- Grips the end of a thin steel cover strip on a long machine: 0.2 mm thick, flat over a width of 148 mm.
- The strip lies on an aluminium bar, 30 mm along the strip and 148 mm across it. The bar has four M5 threads in a row, 33 mm apart and centred, 15 mm from its outer edge.
- The strip pulls with 1,250 N along its length and mustn't slip or tear at its screw holes.
- The top is in plain view and gets wiped, so screw heads mustn't stand up.
- Quantity: 40 a year.

Held by its holes alone, the strip would see 1,250 / (4 × 5 × 0.2) = 310 MPa at their edges and could shift by the screws' play. So the clamp holds it by friction over its whole width. With two gripping faces and a friction of 0.15, the pull needs 1,250 / (2 × 0.15) = 4.2 kN, or just over 1 kN from each M5 screw. That is well within what an M5 gives.

It is a plain bar of 304 stainless, 148 × 28 mm, so it covers the flat of the strip and stays 1 mm inside the bar's two long edges. The thickness is 4.76 mm. A countersink for an M5 head goes about 2.9 mm deep, so solid metal remains under it and the bar stays stiff between screws 33 mm apart.

Laser cutting gives the outline with 2 mm corners. The four holes are then drilled and countersunk. Tumbling takes off the burrs, which could otherwise cut the strip. Stainless needs no coat that wiping would wear.

The part in CadQuery (millimetres):

```python
"""Cover clamp."""

import cadquery as cq

CLEAR = {3: 3.4, 4: 4.5, 5: 5.5, 6: 6.6, 8: 9, 10: 11, 12: 13.5, 16: 17.5}
SUNK_HEAD = {5: (11.2, 3)}  # diameter, key
FLAT = 4.76
COVER_FLAT = 148
TENSION_L = 30
TENSION_W = COVER_FLAT
TENSION_PITCH = 33

clamp = (
    cq.Workplane("XY", origin=(TENSION_L / 2, 0, 0))
    .rect(TENSION_L - 2, TENSION_W)
    .extrude(FLAT)
    .edges("|Z")
    .fillet(2)
    .faces(">Z")
    .workplane(origin=(TENSION_L / 2, 0, FLAT))
    .rarray(1, TENSION_PITCH, 1, 4)
    .cskHole(CLEAR[5], SUNK_HEAD[5][0], 90)
)

result = clamp
```
